The open top of a hollow aluminium column needs a cover, because mains wiring runs inside and sanding dust settles on everything. The column is 140 mm from front to back, 100 mm wide at the front, 108 mm in the middle and 96 mm at the rear, with slightly bowed sides. A 5 mm web across its centre parts the room for the wiring, at the rear, from a 50 mm wide channel that is open to the front over the column's whole height. A panel and its film add 1.75 mm to the rear face. From the column's centre, two 3.4 mm screw ports stand 6 mm to the rear and 36 mm to each side. Trim strips sit loose in slots in both flanks, 50 mm ahead of the centre. They end 0.2 mm below the column's top and must not slide out upward. The cover carries no load beyond a knock or a leaning hand. 2,000 are needed a year.

I mould this cover in flame-retardant ABS, because it covers a room with mains wiring. The walls are 2.5 mm with 1 degree of draft.

Its skirt laps 4 mm over the column with about 0.5 mm of play, and is deeper at the rear to take in the panel and film. Two cross ribs, 50 mm ahead of and behind the centre, rest on the column's end. The front one also lies over the trim strips and keeps them in their slots.

A third cross rib, 2 mm thick like the others, stands on the web from side to side and closes the wiring's room. Without it the cap leaves a gap 22 mm high over the web, through which dust from the open channel gets to the mains wiring. The rib is 0.5 mm ahead of the column's centre, so that the screw bosses run into its back and its front stays flat.

Two 4.2 mm tapping screws go into the ports. Their heads sit at the bottom of 10 mm wells, on a floor 3 mm thick, so the screws stay short although the cap is 29 mm high. The bosses around the wells stand on the column, and tightening the screws doesn't bend the roof. The top falls toward the front in one curve.

The part in FreeCAD (millimetres):

```python
"""Top cap."""

import math
import FreeCAD as App
import Part
from FreeCAD import Vector

COLUMN_X = 70
FRONT_Y = 50
BELLY_Y = 54
REAR_Y = 48
CAP_PORTS = [(6, -36), (6, 36)]
CAP_H, CAP_LAP, CAP_WALL, CAP_SEAT = 29, 4, 2.5, 7
PANEL_T = 1.5
OVERLAY_T = 0.254
PIVOT_X = -50


def posts(points, d, z0, z1, draft):
    """Drafted bosses, or cores for holes, that are d across at z0 and narrow toward z1."""
    h = abs(z1 - z0)
    return [
        Part.makeCone(
            d / 2, d / 2 - h * math.tan(math.radians(draft)), h,
            Vector(x, y, z0), Vector(0, 0, 1 if z1 > z0 else -1),
        )
        for x, y in points
    ]


def column_outline(grow=0, rear=0, inset=0, z=0):
    """The column's outline at height z, with all its sides moved in by inset."""
    front, back = -COLUMN_X - grow, COLUMN_X + grow + rear
    belly = Part.Circle(
        Vector(front, FRONT_Y + grow, 0),
        Vector(0, BELLY_Y + grow, 0),
        Vector(back, REAR_Y + grow, 0),
    )
    cx, cy, belly_r = belly.Center.x, belly.Center.y, belly.Radius

    # centres of the corner rounds, and the angles where they meet the belly
    r = max(3 + grow, 1)
    fx, bx = front + r, back - r
    fy = cy + math.sqrt((belly_r - r) ** 2 - (fx - cx) ** 2)
    by = cy + math.sqrt((belly_r - r) ** 2 - (bx - cx) ** 2)
    fa = math.degrees(math.atan2(fy - cy, fx - cx))
    ba = math.degrees(math.atan2(by - cy, bx - cx))

    def arc(x, y, radius, start, end):
        return Part.makeCircle(radius - inset, Vector(x, y, z), Vector(0, 0, 1), start, end)

    front, back = front + inset, back - inset
    return Part.Wire([
        arc(bx, by, r, 0, ba),
        arc(cx, cy, belly_r, ba, fa),
        arc(fx, fy, r, fa, 180),
        Part.makeLine(Vector(front, fy, z), Vector(front, -fy, z)),
        arc(fx, -fy, r, 180, 360 - fa),
        arc(cx, -cy, belly_r, 360 - fa, 360 - ba),
        arc(bx, -by, r, 360 - ba, 360),
        Part.makeLine(Vector(back, -by, z), Vector(back, by, z)),
    ])


def cap_body(inset):
    """The top cap's outside, or with inset its room."""
    # the crown is flat behind x = 15 and falls to the front in an arc tangent to the flat
    y = -2 * BELLY_Y
    top, low = CAP_H - inset, 9 - inset
    run, drop = 15 + 80, top - low
    crown_r = (run ** 2 + drop ** 2) / (2 * drop)
    half = math.asin(run / crown_r) / 2
    start, end = Vector(15, y, top), Vector(-80, y, low)
    middle = Vector(15 - crown_r * math.sin(half), y, top - crown_r * (1 - math.cos(half)))
    profile = Part.Wire([
        Part.makeLine(Vector(80, y, top), start),
        Part.Arc(start, middle, end).toShape(),
        Part.makeLine(end, Vector(-80, y, 0)),
        Part.makeLine(Vector(-80, y, 0), Vector(80, y, 0)),
        Part.makeLine(Vector(80, y, 0), Vector(80, y, top)),
    ])
    crown = Part.Face(profile).extrude(Vector(0, 4 * BELLY_Y, 0))

    grow, rear = 0.5 + CAP_WALL - inset, PANEL_T + OVERLAY_T
    h = CAP_H + 1
    body = Part.makeLoft(
        [
            column_outline(grow, rear),
            column_outline(grow, rear, h * math.tan(math.radians(1)), h),
        ],
        True,
        True,
    ).common(crown)
    # the rim, without the line across the top where the crown begins
    rim = [
        e for e in body.Edges
        if e.BoundBox.ZMin > 1 and abs(e.CenterOfMass.x - 15) > 0.1
    ]
    return body.makeFillet(2.9 - inset, rim)


def cap_wells():
    return posts(CAP_PORTS, 10, CAP_H, CAP_SEAT, 1)  # for the two screws


def cap_rib(x):
    """A rib across the cap, 2 thick at the top and drafted toward its free edge."""
    y = -1.5 * BELLY_Y
    top = 2 / 2
    low = top - (CAP_H - CAP_LAP) * math.tan(math.radians(0.6))
    profile = Part.makePolygon([
        Vector(x - top, y, CAP_H),
        Vector(x + top, y, CAP_H),
        Vector(x + low, y, CAP_LAP),
        Vector(x - low, y, CAP_LAP),
        Vector(x - top, y, CAP_H),
    ])
    return Part.Face(profile).extrude(Vector(0, 3 * BELLY_Y, 0))


def make_top_cap():
    outside = cap_body(0)
    # ribs that lie on the column and the trim strips; the middle one stands on the web and keeps dust from the wiring
    ribs = [cap_rib(x) for x in (PIVOT_X, -0.5, -PIVOT_X)]
    bores = [Part.makeCylinder(4.5 / 2, CAP_SEAT, Vector(x, y, 0)) for x, y in CAP_PORTS]
    room = cap_body(CAP_WALL).cut(ribs)
    return (
        outside.cut(room)
        .fuse(posts(CAP_PORTS, 14, CAP_H - 1.5, CAP_LAP, 1))
        .cut(cap_wells())
        .cut(bores)
        .removeSplitter()
    )


result = make_top_cap()
Part.show(result)
```
